A 29 kg case stands outdoors on its four plastic corner caps, and each cap needs a foot that grips and spares the floor. Take the corner where the cap's two outer side faces would meet as the datum. The cap's flat underside runs from 5 mm, where the edge rounding ends, to 42 mm both ways, with its inner corner cut off by 14 mm. A screw sits at 21, 21 mm in a 10.5 mm recess, and its head stands 1.25 mm below the underside. On rough ground one foot may carry the whole case. 240 are needed a year.

The foot has to grip, keep the screw's head off the ground and stay put on a flat face. EPDM stands weather, and a flat pad can be laser-cut from sheet without a tool and bonded on.

Its outline follows the cap's flat, 37 mm each way with the same cut corner, so no edge hangs over the rounding, where it would peel. The corners are rounded to 3 mm.

The sheet is 4 mm thick, which leaves 2.75 mm between the screw's head and the floor. A 12 mm hole clears the recess by 0.75 mm all round, so the screw can be turned with the pad in place.

About 1150 mm² of rubber remains. The whole 284 N on one foot presses it with 0.25 MPa, which is light for rubber.

The model, in CadQuery:

```python
"""Foot pad. The origin lies at floor level, 4 mm inside both of the cap's outer side faces."""

import cadquery as cq

CAP_LEG = 38
CAP_CORNER = 14
FOOT_T = 4
SCREW_IN = 17  # the cap's screw, from the origin both ways

pad = (
    cq.Workplane("XY")
    .polyline([
        (1, 1),
        (CAP_LEG, 1),
        (CAP_LEG, CAP_LEG - CAP_CORNER),
        (CAP_LEG - CAP_CORNER, CAP_LEG),
        (1, CAP_LEG),
    ])
    .close()
    .extrude(FOOT_T)
    .edges("|Z")
    .fillet(3)
    .faces(">Z")
    .workplane(origin=(SCREW_IN, SCREW_IN, 0))
    .hole(12)
)

result = pad
```
